A robot arm's link hangs on one row of crossed rollers. This ring is the fixed half of that bearing and also part of the reducer's housing. Heights are from its rear face.

- Rollers: forty, 5.5 x 5.3 mm, alternately crossed at 45° to the axis, on an 85 mm circle at 6.5 mm. The worst roller carries 1.4 kN.
- Turning ring inside: 84 mm outside diameter. The rollers go in through a hole in it, which a plug then shuts.
- Rear: a cover's 110 mm bore centres the first 3.5 mm. A flat brim seats on the rear face and is sealed by an O-ring, 90 x 1.5 mm.
- Front: a lip seal, 84 x 94 x 5 mm, is pressed in. Turning parts begin at 21 mm.
- Twelve M4 bolts pass right through on 102 mm. Midway between bolts, four M3 screws on the same circle reach 5 mm in from the rear.
- Greased for life; 3,000 a year.

Crossed rollers need a hard V track, and the bolts need metal that can be drilled. 100Cr6 does both: the ring is turned and drilled soft, then only the track is induction hardened, and track and outside are ground.

The V is square to suit rollers at 45°. A relief 1 mm wide runs 0.3 mm beyond its corner for the grinding wheel. That leaves 4.1 mm of roller contact, and 1.4 kN gives about 2,150 MPa, against a usual static limit of 4,000 MPa.

The ring is one piece, so no joint crosses the track. Its 86 mm bore leaves 1 mm to the turning ring. Between the track's relief and the bolt holes 2 mm of steel remains, and, below the chamfers, 1.75 mm between the seal's bore and the same holes.

The width is 19 mm, 2 mm short of the turning parts. The seal sits 0.3 mm below the front face. The rear face has a groove for the O-ring and four M3 threads, 6 mm deep.

The model, in CadQuery:

```python
"""Outer ring."""

import math
import cadquery as cq

EDGE = 0.5  # chamfer of outside edges
WIDE_EDGE = 0.8  # at the front of the outside
LEAD_IN = 0.3  # chamfer of the bores and of the bolt holes
HOLE_EDGE = 0.2  # chamfer of the tapped holes
PILOT_PLAY = 0.006  # taken off the spigot
DRILL_POINT = 140
BOLT_HOLE = 4.5  # ISO 273 clearance for M4
HOUSING_PCD, HOUSING_BOLTS = 102, 12
M3 = (3, 0.5)
THREAD_DEPTH, TAP_DRILL_DEPTH = 6, 8
SCREWS = 4
HOUSING_BOLT_START = 180 / HOUSING_BOLTS  # each screw stands midway between two bolts
MAIN_SEAL_OD = 94
SEAL_SINK = 0.3
SEAL_W = 5
SEAT_FILLET = 0.5  # under the main seal
SEAL_SEAT = SEAL_W + SEAL_SINK
BOSS_ORING = (90, 1.5)
BOSS_GROOVE = (2, 1.2)
OUTER_D, OUTER_W = 110, 19
OUTER_BORE = 86
TRACK_D, TRACK_Z = 85, 6.5  # the rollers' circle, from the outer ring's rear face
ROLLER_D = 5.5
TRACK_HALF = ROLLER_D / math.sqrt(2)  # half the diagonal of the square track
RELIEF_W, RELIEF_DEPTH = 1, 0.3  # for the grinding wheel, beyond the corner of each V


def turned(*corners):
    """A turned piece, its half section through corners given as (diameter, z)."""
    return (
        cq.Workplane("XZ")
        .polyline([(d / 2, z) for d, z in corners])
        .close()
        .revolve(360, (0, 0, 0), (0, 1, 0))
    )


def point_of(d):
    """Height of a drill's point."""
    return d / 2 / math.tan(math.radians(DRILL_POINT / 2))


def tapped_hole(thread, edge=HOLE_EDGE):
    """A blind tapped hole that runs up from z = 0."""
    d, pitch = thread
    core = d - pitch
    return turned((0, 0), (d + 2 * edge, 0), (d, edge), (d, THREAD_DEPTH), (core, THREAD_DEPTH),
                  (core, TAP_DRILL_DEPTH), (0, TAP_DRILL_DEPTH + point_of(core)))


def face_groove(oring, groove, z):
    """An O-ring's groove that reaches forward from z."""
    middle, (width, depth) = sum(oring), groove
    return turned((middle - width, z), (middle + width, z), (middle + width, z + depth), (middle - width, z + depth))


def track(z):
    """The V track with its relief."""
    relief_start = TRACK_D + 2 * TRACK_HALF - RELIEF_W
    relief_end = TRACK_D + 2 * (TRACK_HALF + RELIEF_DEPTH)
    return turned((TRACK_D, z - TRACK_HALF), (relief_start, z - RELIEF_W / 2), (relief_end, z - RELIEF_W / 2),
                  (relief_end, z + RELIEF_W / 2), (relief_start, z + RELIEF_W / 2), (TRACK_D, z + TRACK_HALF))


outside, seal_floor = OUTER_D - PILOT_PLAY, OUTER_W - SEAL_SEAT
ring = turned(
    (OUTER_BORE + 2 * LEAD_IN, 0),
    (outside - 2 * EDGE, 0),
    (outside, EDGE),
    (outside, OUTER_W - WIDE_EDGE),
    (outside - 2 * WIDE_EDGE, OUTER_W),
    (MAIN_SEAL_OD + 2 * LEAD_IN, OUTER_W),
    (MAIN_SEAL_OD, OUTER_W - LEAD_IN),
    (MAIN_SEAL_OD, seal_floor),
    (OUTER_BORE, seal_floor),
    (OUTER_BORE, LEAD_IN),
)
ring = (
    ring.edges("%CIRCLE")
    .filter(lambda e: abs(2 * e.radius() - MAIN_SEAL_OD) + abs(e.Center().z - seal_floor) < 1e-4)
    .fillet(SEAT_FILLET)
)
ring = ring.cut(track(TRACK_Z)).cut(face_groove(BOSS_ORING, BOSS_GROOVE, 0))
ring = (
    ring.faces(">Z")
    .workplane(origin=(0, 0, OUTER_W))
    .polarArray(HOUSING_PCD / 2, HOUSING_BOLT_START, 360, HOUSING_BOLTS)
    .cskHole(BOLT_HOLE, BOLT_HOLE + 2 * LEAD_IN, 90)
)
screw_hole = tapped_hole(M3).val()
ring = ring.cut(
    cq.Workplane("XY")
    .polarArray(HOUSING_PCD / 2, 0, 360, SCREWS)
    .eachpoint(lambda loc: screw_hole.moved(loc), useLocalCoordinates=True)
)

result = ring
```
